Behind the curved front of a camera's base sit a small status display and two infrared receivers. The window covers them: the display must read through it when lit, the receivers must hear a remote, and the boards should otherwise stay hidden.

It sits in a recess in the housing, given here from the floor and the vertical axis of the base:

- recess 109.8 wide at height 14.6, narrowing to 108 at 43.2
- upper corners of radius 11.5, lower ones 0.6
- 1.2 deep, in a wall of 70.1 mm outer radius at height 11.2 that leans in 0.65 by height 66
- opening behind it 64 x 20, centred at height 29

The outer face must continue the wall, with no visible mark. Indoor use, fingers and cleaning cloths. We need 4,000 a year.

A smoked polycarbonate does both optical jobs: it hides the boards but passes infrared and the light of the display. Moulding gives the curve directly, from a polished cavity.

The window is 1.2 mm thick, as deep as its recess, so its face runs on from the wall. Its outline is 0.15 mm smaller all round, which lets it drop in and leaves an even seam. It wraps about 51° to each side of the middle, so it still releases straight forward from the mould without slides.

The gate would leave a scar on a polished edge. It therefore sits in a pocket in the lower edge, 8 wide and 0.5 deep, behind a lip that carries the face down to the seam. The lip is 0.56 thick in the middle and, as the face curves back toward the pocket's flat front, 0.44 at the pocket's ends.

CAD program (CadQuery, mm):

```python
"""Front window."""

import cadquery as cq

BASE_R = 70.1  # round front
SKIRT_Z = 11.2
DECK_Z = 66
BASE_LEAN = 0.65
WINDOW_Z, WINDOW_HALF, WINDOW_CORNER, WINDOW_T = (14.6, 43.2), (54.9, 54), 11.5, 1.2
WINDOW_PLAY = 0.15
GATE_SUNK = 0.5
WINDOW_LIP = 0.6
WINDOW_GATE = 6


def base_wall(thickness):
    """The leaning wall of the base's round front, as a full ring."""
    top_r = BASE_R - BASE_LEAN
    return (
        cq.Workplane("XZ")
        .polyline([
            (BASE_R - thickness, SKIRT_Z),
            (BASE_R, SKIRT_Z),
            (top_r, DECK_Z),
            (top_r - thickness, DECK_Z),
        ])
        .close()
        .revolve(360, (0, 0), (0, 1))
    )


def window_form(play):
    """What the front window fills; play narrows its outline."""
    (low, high), (wide, narrow) = WINDOW_Z, WINDOW_HALF
    return (
        cq.Workplane("YZ")
        .polyline([
            (play - wide, low + play),
            (wide - play, low + play),
            (narrow - play, high - play),
            (play - narrow, high - play),
        ])
        .close()
        .extrude(-BASE_R - 1)
        .edges("|X and >Z")
        .fillet(WINDOW_CORNER)
        .edges("|X and <Z")
        .fillet(0.6)
        .intersect(base_wall(WINDOW_T))
    )


# the gate's pocket
pocket = (
    cq.Workplane("XY")
    .box(2 * WINDOW_T, WINDOW_GATE + 2, 2 * GATE_SUNK, centered=(False, True, True))
    .translate((WINDOW_LIP - BASE_R, 0, WINDOW_Z[0] + WINDOW_PLAY))
)

result = window_form(WINDOW_PLAY).cut(pocket)
```
